Two plastic hooks that hold a bicycle basket on its rack must turn as one, and this shaft joins them. It runs through two housings whose outer faces lie 110 mm to either side of the datum, and may stand out by 1 mm at most. The housing walls have 8.4 mm bores and the hooks 8.2 mm bores. A coiled pin, 3 mm across, fixes each hook, at +91.5 and -100.5 mm. Each pin lies 8.4 mm from the middle of one wall and 17.4 mm from the other. Each hook pulls with 112 N, on a line 16.2 mm from the first wall and 9.6 mm from the second. Springs twist the shaft with up to 430 N mm. It must be light, and stays wet after rain. Yearly number: 40,000.

The bores call for 8 mm bar: it turns freely in the walls, even if the housings sit slightly askew, and fits the hooks more closely. The length is 220 mm, flush with the housings.

Aluminium 6061-T6 weighs 30 g where steel would weigh 87 g. The worst section is at a pin hole. One wall holds 112 x 16.2 / 25.8 = 70 N, which 17.4 mm away bends the bar with at most 1,220 N mm. Even with the hole lying the worst way this is about 67 MPa, far below the alloy's 240 MPa. Twist between the hooks stays under 0.5 degrees, so they move together.

Both 3 mm holes are drilled in one plane, since any angle between them would set one hook ahead of the other. The coiled pins grip in them. Chamfers of 0.8 mm lead the bar through walls, springs and hooks at assembly, and black anodising protects it.

The model, in OpenSCAD:

```openscad
// Rod.

$fn = 96;

SIDES = [-1, 1];
BAR_PITCH = 191;
HOUSING_Y = (BAR_PITCH + 1) / 2;  // from the datum to the middle of each housing; they stand 1 mm further apart than the rack's bars
HOUSING_W = 28;
WINDOW_Y = [-11, 2];
ROD_D = 8;
ROD_L = 2 * HOUSING_Y + HOUSING_W;
ROD_CHAMFER = 0.8;
HOOK_T = 12;
HOOK_Y = (WINDOW_Y[0] + WINDOW_Y[1] - HOOK_T) / 2;
PIN_D = 3;
ROD_HOLES = [for (s = SIDES) s * HOUSING_Y + HOOK_Y + HOOK_T / 2];

eps = 0.1;

module chamfered_bar(d, l, c) {
    rotate_extrude()
        polygon([
            [0, -l / 2],
            [d / 2 - c, -l / 2],
            [d / 2, -l / 2 + c],
            [d / 2, l / 2 - c],
            [d / 2 - c, l / 2],
            [0, l / 2]
        ]);
}

difference() {
    rotate([90, 0, 0])
        chamfered_bar(ROD_D, ROD_L, ROD_CHAMFER);

    for (y = ROD_HOLES)
        translate([0, y, 0])
            cylinder(d = PIN_D, h = ROD_D + 2 * eps, center = true);
}
```
